- Carries a motor of a 175 g folding drone; 100,000 a year, outdoors.
- Datum: motor axis at x = y = 0, underside z = 0; body toward −x, nose toward +y.
- Motor: 14 mm base at z 8, three M1.6 screws on a 5 mm radius, 18 mm rotor from z 11 up.
- Hinge: upright axis at x −82.9, y −6.1. Two facing 5.4 mm sockets, 2.5 deep, faces at z −0.05 and 5.75; the upper one is in a 7.8 mm boss. Folds 112° toward the tail.
- Open stop: a fixed pillar's flat at x −74.5, y 4.3.
- A spring nose of 2 mm radius, its free tip 3.4 mm from the hinge axis, presses from the body side, 31.5° off −x toward +y when open: 12 N held, 24 N turning. It must hold both ends.
- The body's roof is at z 8.55 inboard of x −70.
- Three 1.1 mm leads leave upward along the hinge axis.
- A cover closes the underside at z 1.2; two 1.7 mm tapping screws at x −16 and −56.
- Landing: 5 N upward at x 4.4. Motor torque: 0.014 N m.

Landing sets the root: 5 N at 87 mm from the hinge is 435 N mm. Two pins share it across 8 mm, so each takes 54 N. At this volume I mould beam, motor cup, eye and pins as one ABS piece, open below for the leads.

The beam is 9.6 mm wide, with its top at z 11.7. Near the body it drops to z 8.3 to pass under the roof, and there its top thickens to 4 mm. A 1.8 mm fillet eases the corner between eye and beam.

The pins are 5.2 mm, which leaves 0.1 mm all round. Their bore, 2.7 mm at its narrowest, passes the 2.4 mm bundle of leads. The eye has two notches 0.6 mm deep, each 4.3° past its stop, so the spring keeps pressing the arm home. A small ramp over the open notch bends the spring aside when it is pushed in from above.

The cup's rim is at z 10.7, 0.3 mm under the rotor.

CAD program (build123d, mm):

```python
"""Front right arm. It is drawn as the left one, with the nose toward -y, and mirrored at the end.

FRONT_MOTOR and FRONT_HINGE are places on the drone; the arm itself is drawn from the motor's axis.
"""

import functools
import math
from build123d import *

WALL = 1.2
DRAFT = 1.0  # degrees
FINE_DRAFT, PIN_DRAFT = 0.6, 0.55  # ribs and bosses; core pins
LEAD_IN = 0.3  # chamfer at the tip of a hinge pin
PILOT = 1.35
BOSS = 3.8
FRONT_MOTOR, FRONT_HEADING = (87, -69, 31), -31.5
ARM_W, ARM_H, CUP_R = 9.6, 10.7, 9.6
MOTOR_Z = 8  # the motor's seat
FRONT_ROOT = [(-74.5, -ARM_W / 2), (-74.5, -2.4), (-75.7, -1.2), (-82.9, -1.2), (-84.5, 2.4), (-83, ARM_W / 2)]  # inner end of the beam
FRONT_WAY = [(-5, 0, 7.2), (-60, 0, 7.2), (-70, 0.5, 5), (-75, 1.4, 2.7), (-78.3, 1.5, 2.7), (-80.6, 2.8, 2.7)]  # x, y and width of the room inside, on to the hinge
FRONT_CEILING = [(-120, 4.3), (-76.5, 4.3), (-72, 5.9), (-58, 11), (40, 11)]  # (x, z): the top thickens toward the hinge
FRONT_FOOT = -72
FRONT_RAMP, FRONT_ROOT_H, RAMP_SKEW = (-67.5, -61), 8.3, 28
FRONT_RIDGE_H, FRONT_BEVEL = 11.7, 1.6
FRONT_COVER_SCREWS = (-16, -56)
COVER_SEAT = (1.5, 2.7)  # z of the faces under a cover screw's head and against the boss
FRONT_HINGE, FRONT_FOLD = (19.5, -20.5, 31), 112  # middle of the eye's underside
FRONT_EYE_R, FRONT_EYE_H, FRONT_BLEND = 4.3, 5.6, 1.8  # the last rounds the corner between eye and beam
FRONT_PIN = (5.2, 2.4, 2)  # each pin's diameter, length and taper
HINGE_PLAY = 0.1
LEAD_BORE = 2.9
BELL_MOUTH = 0.25
LEAF_LIFT = 0.4
NOTCH_DEPTH, NOTCH_R, NOTCH_LIP = 0.6, 2, 1
NOTCH_LEAD = 4.3  # degrees past the stop, so that the leaf presses the arm on it with 0.03 N m, twice a motor's peak
MOTOR_HOLES_R = 5
MOTOR_THREAD = 1.6


def lean(height, degrees):
    return abs(height) * math.tan(math.radians(degrees))


def rect(x0, x1, y0, y1):
    return [(x0, y0), (x1, y0), (x1, y1), (x0, y1)]


def inset(points, by):
    """An outline with all its edges moved inward."""
    turn = math.copysign(1, sum(a[0] * b[1] - a[1] * b[0] for a, b in zip(points, points[1:] + points[:1])))
    moved = []
    for before, here, after in zip(points[-1:] + points[:-1], points, points[1:] + points[:1]):
        m, n = ((Vector(b) - Vector(a)).normalized().cross(Vector(0, 0, -turn)) for a, b in ((before, here), (here, after)))
        corner = Vector(here) + (m + n) * (by / (1 + m.dot(n)))
        moved.append((corner.X, corner.Y))
    return moved


def stack(layers, plane=Plane.XY):
    """A solid through outlines (height over the plane, points, corner radius), straight from one to the next."""
    with BuildPart() as solid:
        for height, points, corner in layers:
            with BuildSketch(plane.offset(height)) as layer:
                with BuildLine():
                    Polyline(*points, close=True)
                make_face()
                if corner:
                    fillet(layer.vertices(), corner)
        loft(ruled=True)
    return solid.part


def prism(points, start, end, draft=0, corner=0, plane=Plane.XY):
    """The outline at start, drawn to end; a positive draft narrows it on the way."""
    if not draft:
        with BuildPart() as solid:
            with BuildSketch(plane.offset(start)) as outline:
                with BuildLine():
                    Polyline(*points, close=True)
                make_face()
                if corner:
                    fillet(outline.vertices(), corner)
            extrude(amount=end - start, dir=plane.z_dir)
        return solid.part
    by = lean(end - start, draft)
    return stack([(start, points, corner), (end, inset(points, by), corner and max(corner - by, 0.2))], plane)


def peg(at, start, end, d, draft=0, plane=Plane.XY):
    """A round boss or hole of diameter d at start; a positive draft narrows it toward end."""
    base = Plane(plane.from_local_coords((*at, start)), plane.x_dir, plane.z_dir * math.copysign(1, end - start))
    if not draft:
        return Solid.make_cylinder(d / 2, abs(end - start), base)
    return Solid.make_cone(d / 2, d / 2 - lean(end - start, draft), abs(end - start), base)


def stack_of_cones(layers):
    """A round solid through layers (z, diameter)."""
    with BuildPart() as solid:
        with BuildSketch(Plane.XZ):
            Polygon((0, layers[0][0]), *[(d / 2, z) for z, d in layers], (0, layers[-1][0]), align=None)
        revolve(axis=Axis.Z)
    return solid.part


def under(line, rise=0, plane=Plane.YZ):
    """All that lies below a line in the side view."""
    return prism([(line[0][0], -60), (line[-1][0], -60), *[(a, z + rise) for a, z in reversed(line)]], -70, 70, plane=plane)


FORWARD = Plane((0, 0, 0), (1, 0, 0), (0, -1, 0))  # sketches in x and z, heights toward the nose
FRONT_ARM = Pos(*FRONT_MOTOR) * Rot(0, 0, FRONT_HEADING)
FRONT_PIVOT = Pos(*FRONT_HINGE)
FRONT_EYE = Plane(FRONT_ARM.inverse() * FRONT_PIVOT)


def plan(place, x, y, z=0):
    return tuple(Plane(place).from_local_coords((x, y, z)))[:2]


FRONT_BORE = plan(FRONT_EYE.location, 0, 0)


def hinge_pin(d, length, taper):
    tip = d - 2 * lean(length - LEAD_IN, taper)
    return stack_of_cones([(0, d), (length - LEAD_IN, tip), (length, tip - 2 * LEAD_IN)])


def bearing_boss(pin):
    return pin[0] + 2 * HINGE_PLAY + 2 * WALL


def motor_holes():
    return [(MOTOR_HOLES_R * math.cos(math.radians(a)), MOTOR_HOLES_R * math.sin(math.radians(a))) for a in (0, 120, 240)]


def beam(root, start, end, draft):
    """Plan of an arm with its motor cup."""
    return prism([(0, ARM_W / 2), *reversed(root), (0, -ARM_W / 2)], start, end, draft) + peg((0, 0), start, end, 2 * CUP_R, draft)


def channel(way, bore):
    """Outline of the room in an arm, which narrows to a channel and ends in the hinge's bore."""
    way = [*way, (*bore, way[-1][2] - 0.1)]
    places = [Vector(x, y) for x, y, width in way]
    normals = [(b - a).normalized().cross(Vector(0, 0, 1)) for a, b in zip(places, places[1:])]
    mitres = [(m + n) * (width / 2 / (1 + m.dot(n))) for m, n, (x, y, width) in zip(normals[:1] + normals, normals + normals[-1:], way)]
    return [tuple(p + out)[:2] for p, out in zip(places, mitres)] + [tuple(p - out)[:2] for p, out in zip(places[::-1], mitres[::-1])]


def inboard(x):
    """All that lies between a place on an arm and the body."""
    return prism(rect(-95, x, -20, 20), -9, 20)


def fit_out(shell, room, screws, top):
    """Hollows an arm and gives it the motor's seat and the cover's bosses."""
    with BuildPart() as arm:
        add(shell)
        add(room - peg((0, 0), MOTOR_Z - WALL, 20, 2 * CUP_R - 0.2, -DRAFT), mode=Mode.SUBTRACT)
        add(peg((0, 0), MOTOR_Z, 20, 2 * (CUP_R - WALL - 0.1), -DRAFT), mode=Mode.SUBTRACT)
        for x in screws:
            add(peg((x, 0), COVER_SEAT[1], 20, BOSS - 0.3, -FINE_DRAFT) & shell)
            add(peg((x, 0), COVER_SEAT[1] - 0.1, top - WALL, PILOT + 0.04, PIN_DRAFT), mode=Mode.SUBTRACT)
        for at in motor_holes():
            add(peg(at, 0, MOTOR_Z + 1, MOTOR_THREAD + 0.2), mode=Mode.SUBTRACT)
        add(peg((0, 0), 0, MOTOR_Z + 1, 4), mode=Mode.SUBTRACT)
        add(prism(rect(-8, -5, -2, 2), MOTOR_Z - WALL - 1, MOTOR_Z + 1, corner=0.5), mode=Mode.SUBTRACT)  # way for the leads
    return arm.part


def hinge_eye(layers, pin, fold):
    """An eye through layers (z, radius), with its pins and the detent's two notches, whose lips are rounded."""
    past = math.copysign(NOTCH_LEAD, fold)
    with BuildPart() as eye:
        for z, radius in layers:
            with BuildSketch(Plane.XY.offset(z)) as rim:
                Circle(radius)
                for heading in (180 + past, 180 - fold - past):
                    with PolarLocations(radius + NOTCH_R - NOTCH_DEPTH, 1, heading):
                        Circle(NOTCH_R, mode=Mode.SUBTRACT)
                fillet([v for v in rim.vertices() if v.X < radius - 0.01], NOTCH_LIP)
        loft(ruled=True)
        add([Rot(180, 0, 0) * hinge_pin(*pin), Pos(0, 0, layers[-1][0]) * hinge_pin(*pin)])
    return eye.part


def leaf_ramp(eye, top, radius):
    """A ramp at the top of the open notch, which bends the leaf as it is pushed down."""
    return peg((LEAF_LIFT - radius - NOTCH_R, 0), top - 1.2, top + 0.01, 2 * NOTCH_R - 0.1, -27, eye)


def lead_bore(at, low, top):
    """The bore through a hinge's pins."""
    neck = LEAD_BORE - 2 * lean(top - low, PIN_DRAFT)
    return Pos(*at) * stack_of_cones([(low - 1, LEAD_BORE), (top - BELL_MOUTH, neck), (top + 0.5, neck + 2 * BELL_MOUTH + 1)])


def front_top(rise=0.0):
    line = [(-120, FRONT_ROOT_H), (FRONT_RAMP[0], FRONT_ROOT_H), (FRONT_RAMP[1], FRONT_RIDGE_H + 0.1), (40, FRONT_RIDGE_H + 0.1)]
    skew = Pos(FRONT_RAMP[0], 0, 0) * Rot(0, 0, -RAMP_SKEW) * Pos(-FRONT_RAMP[0], 0, 0)
    return skew * under(line, rise, FORWARD)


def front_bevels(depth=0.0):
    """What the two bevels take off the top of a front arm, or off the room inside it."""
    corner = ARM_W / 2 + FRONT_RIDGE_H - FRONT_BEVEL - 1.45 * depth
    wedge = prism([(corner - 14, 14), (corner - 6, 6), (corner - 6, 14)], FRONT_RAMP[0] - 2, 0, plane=Plane.YZ) - peg((0, 0), WALL, 20, 2 * CUP_R + 0.02, DRAFT)
    return [wedge, wedge.mirror(Plane.XZ)]


def eye_blend():
    """The fillet between a front arm's eye and the back of its beam."""
    (x, y), sunk = FRONT_BORE, FRONT_BLEND - 0.1
    middle = (x + math.sqrt((FRONT_EYE_R + sunk) ** 2 - (ARM_W / 2 + sunk - y) ** 2), ARM_W / 2 + sunk)
    rounds = [peg(middle, WALL, end, 2 * FRONT_BLEND, -DRAFT) for end in (-1, FRONT_EYE_H + 1)]
    return prism([(x, y), (x, ARM_W / 2 - 0.5), (middle[0], ARM_W / 2 - 0.5), middle], 0, FRONT_EYE_H) - rounds


@functools.cache
def make_front_arm_left():
    with BuildPart() as shell:
        add(beam(FRONT_ROOT, WALL, FRONT_RIDGE_H, DRAFT))
        add(front_top(), mode=Mode.INTERSECT)
        add([*front_bevels(), peg((0, 0), ARM_H, 20, 2 * CUP_R + 0.1)], mode=Mode.SUBTRACT)
        add([beam(FRONT_ROOT, WALL, 0, DRAFT) & inboard(FRONT_FOOT), eye_blend()])
        add(peg((0, 0), FRONT_EYE_H, 12, bearing_boss(FRONT_PIN) + 0.4, -DRAFT, FRONT_EYE), mode=Mode.SUBTRACT)  # clears the boss round the upper socket
        add(FRONT_EYE.location * hinge_eye([(0, FRONT_EYE_R), (WALL, FRONT_EYE_R), (FRONT_EYE_H, FRONT_EYE_R - 0.05)], FRONT_PIN, FRONT_FOLD))
    with BuildPart() as room:
        add(prism(inset(channel(FRONT_WAY, FRONT_BORE), -0.05), -3, FRONT_RIDGE_H, DRAFT) + peg((0, 0), 0, ARM_H, 2 * (CUP_R - WALL), DRAFT))
        add(front_top(-WALL - 0.1) & under(FRONT_CEILING, 0, FORWARD), mode=Mode.INTERSECT)
        add([*front_bevels(WALL), peg((0, 0), ARM_H - WALL, 20, 2 * (CUP_R + WALL), -DRAFT)], mode=Mode.SUBTRACT)
    with BuildPart() as arm:
        add(fit_out(shell.part, room.part, FRONT_COVER_SCREWS, FRONT_RIDGE_H))
        add([lead_bore(FRONT_BORE, -FRONT_PIN[1], FRONT_EYE_H + FRONT_PIN[1]), leaf_ramp(FRONT_EYE, FRONT_EYE_H, FRONT_EYE_R)], mode=Mode.SUBTRACT)
    return arm.part


part = make_front_arm_left()

with BuildPart() as mirrored:
    add(part)
    mirror(about=Plane.XZ, mode=Mode.REPLACE)

result = mirrored.part
```
